- Locks a drone's folding arm open, by hand and without tools. Positions count outward along the arm from the hinge pin.
- It must squeeze together two half-round parts that form a cone: 41 mm diameter at 12.5 mm, 38.6 mm at 31.7 mm.
- It pulls on a male M38 × 2 thread from 38.5 to 59.5 mm. Short of the thread, from 34.2 mm, the same part is plain and 38 mm across.
- Beyond that runs a smooth 29.9 mm tube, onto which it retreats. The arm can fold once everything short of 33 mm is free.
- The joint carries 45 N·m of bending in flight; count on half of it here.
- It must not loosen by vibration or creep along the tube, must keep rain out of the thread, and must take up wear of the cone.
- 3,000 pieces a year, used with gloves.

A nut with a tapered skirt does both jobs: the thread pulls and the skirt squeezes. The cone's 3.6° a side has a slope of 0.06, well under the friction of nylon, so a collar that grips it stays shut.

Shut, it begins at 17.5 mm. The 5 mm left before the cone's thick end let it travel on as the parts wear, which takes up 0.6 mm on the diameter. A thread that began 21 mm from the mouth, level with the start of the male thread, would run against the plain 38 mm there 0.3 mm before the skirt even grips a new cone, and the collar would neither squeeze the two halves nor lock itself against vibration. So the skirt's plain bore runs on to 27 mm from the mouth, where its draft leaves it 38.4 mm wide; that frees the whole 5 mm with 1 mm to spare, and 15 mm of thread still engage. With 53 mm of length it covers most of the cone and the whole thread, and still has a nose on the tube. A groove there, 32.3 mm across and 2 mm wide, takes a 1.5 mm O-ring squeezed by a fifth. The ring seals, and its friction stops creep.

Twelve ribs, 47 mm over their crests, give gloves a grip. The body is moulded in glass-filled nylon with its taper; thread and groove are then cut on a lathe, which spares an unscrewing core.

CAD program (FreeCAD, mm):

```python
"""Lock collar. It stops on its wedge, which locks itself at 3.6 degrees.

Z = 0 is its mouth, 17.5 from the hinge pin when shut; Z points outward along the arm.
"""

import math
import FreeCAD as App
import Part
from FreeCAD import Vector

DRAFT = 1
FINE_DRAFT = 0.6
OUTER_D = 30
SLEEVE_D = 41
THREAD_D = 38
THREAD_FROM = 38.5
TONGUE_TO = 33
WEDGE_D = 38.6
LEAF_TO = 59.5
WEB_TO = 12.5
COLLAR_D = 45
COLLAR_FROM = 17.5
COLLAR_L = 53
COLLAR_RIBS = 12
RESERVE = COLLAR_FROM - WEB_TO  # travel left to the collar once its wedge is home; it takes up 0.6 on the diameter
RELIEF_TO, RELIEF_W = LEAF_TO + RESERVE - COLLAR_FROM, 4.15
SKIRT = THREAD_FROM + RESERVE + 1 - COLLAR_FROM  # the collar's thread begins here, and stays 1 clear of the plain 38 after all that travel
COLLAR_DEPTH, WEDGE_TO = RELIEF_TO + 0.6, TONGUE_TO - 1.3
SEAL_D = 32.3
SEAL_W = 2
SEAL_AT = (COLLAR_DEPTH + COLLAR_L) / 2
Z = Vector(0, 0, 1)


def slope(degrees):
    return math.tan(math.radians(degrees))


def peg(start, d, length, draft=0):
    """A round boss or hole from start up along Z; draft narrows it."""
    if draft:
        return Part.makeCone(d / 2, d / 2 - length * slope(draft), length, start)
    return Part.makeCylinder(d / 2, length, start)


def turned(points):
    """Revolves (radius, z) about Z."""
    corners = [Vector(x, 0, z) for x, z in points]
    profile = Part.Face(Part.makePolygon(corners + corners[:1]))
    return profile.revolve(Vector(0, 0, 0), Z, 360)


def wedge(x):
    """Radius of the taper that the collar's skirt closes on."""
    return (SLEEVE_D + (WEDGE_D - SLEEVE_D) * (x - WEB_TO) / (WEDGE_TO - WEB_TO)) / 2


moulded = False

r, shoulder = COLLAR_D / 2, COLLAR_L - 5
collar = turned([(0, 0), (r, 0), (r - shoulder * slope(FINE_DRAFT), shoulder), (r - 4, COLLAR_L), (0, COLLAR_L)])
rib = peg(Vector(r - 0.9, 0, 0), 3.8, shoulder - 3, FINE_DRAFT)
ribs = [rib.rotated(Vector(0, 0, 0), Z, i * 360 / COLLAR_RIBS) for i in range(COLLAR_RIBS)]
collar = collar.multiFuse(ribs).removeSplitter()

mouth, throat = wedge(COLLAR_FROM + 0.5) + 0.02, WEDGE_D / 2 + 0.02
cuts = [
    turned([(0, 0), (mouth + 0.4, 0), (mouth, 0.5), (throat, WEDGE_TO - COLLAR_FROM), (throat - 0.14, SKIRT), (0, SKIRT)]),
    peg(Vector(0, 0, 0), THREAD_D - 2.6, COLLAR_DEPTH, FINE_DRAFT),
    peg(Vector(0, 0, COLLAR_DEPTH - 1), OUTER_D + 0.8, 7, DRAFT),
]
if not moulded:
    cuts += [
        peg(Vector(0, 0, 0), THREAD_D, RELIEF_TO),
        peg(Vector(0, 0, RELIEF_TO - RELIEF_W), THREAD_D + 0.4, RELIEF_W),
        peg(Vector(0, 0, SEAL_AT - SEAL_W / 2), SEAL_D, SEAL_W),
    ]
for tool in cuts:
    collar = collar.cut(tool)

result = collar.removeSplitter()
Part.show(result)
```
